- A removable spray unit hangs from two hand knobs. This part sits under the unit's top plate, receives the knobs' studs, and holds the upper end of the lift actuator.
- Datum: rear end of the 119 mm long top plate, on its middle line.
- Knob studs: M8, coming down at 31 and 97 mm, and reaching 17 mm below the plate.
- Two M5 screws from above at 8 and 112 mm keep the part on the unit when the knobs are off; they reach 12 mm below the plate.
- Actuator eye: on an M5 shoulder screw at 65 mm, level and across, 10 mm below the plate. The eye's middle is 18 mm off the middle line.
- Actuator force: 150 N, up or down.
- Knobs are undone after each day's work. Paint and water.
- 1,000 a year.

Five threads in two directions are wanted in one place, and a plain square bar gives them all. I saw 20 x 20 mm 6061-T6 to 119 mm, the plate's own length, and tap it in a jig.

The 20 mm height lets the M8 studs engage for 17 mm, about two diameters, which suits an aluminium thread that is used daily. The two M5 screws sit near the ends, outside the studs.

The actuator's cross hole is at mid-height and 65 mm along, so it passes between the studs with over 25 mm of metal to either. Its 150 N acts 18 mm off the middle and twists the bar with 2.7 N m; the 20 mm wide top face takes that against the plate.

The bar is short enough to tumble, and is then anodised with the threads masked.

CAD program (OpenSCAD, mm):

```openscad
// Lug bar. The top plate's rear end is at y = 250, its middle line at x = 0 and its underside at z = 10.

$fn = 96;

KNOBS_Y = [281, 347];
FRAME_Y = [250, 369];
LUG = 20;
LUG_SCREWS = [258, 362];
PIVOT_Y = 365;
LEVER = 50;

eps = 0.1;


module hole(d) {
    cylinder(d = d, h = LUG + 2 * eps, center = true);
}


module bar() {
    difference() {
        translate([-LUG / 2, FRAME_Y[0], -LUG / 2])
            cube([LUG, FRAME_Y[1] - FRAME_Y[0], LUG]);
        for (y = KNOBS_Y)
            translate([0, y, 0]) hole(8);
        for (y = LUG_SCREWS)
            translate([0, y, 0]) hole(5);
        translate([0, PIVOT_Y - LEVER, 0])
            rotate([90, 0, 90]) hole(5);
    }
}

bar();
```
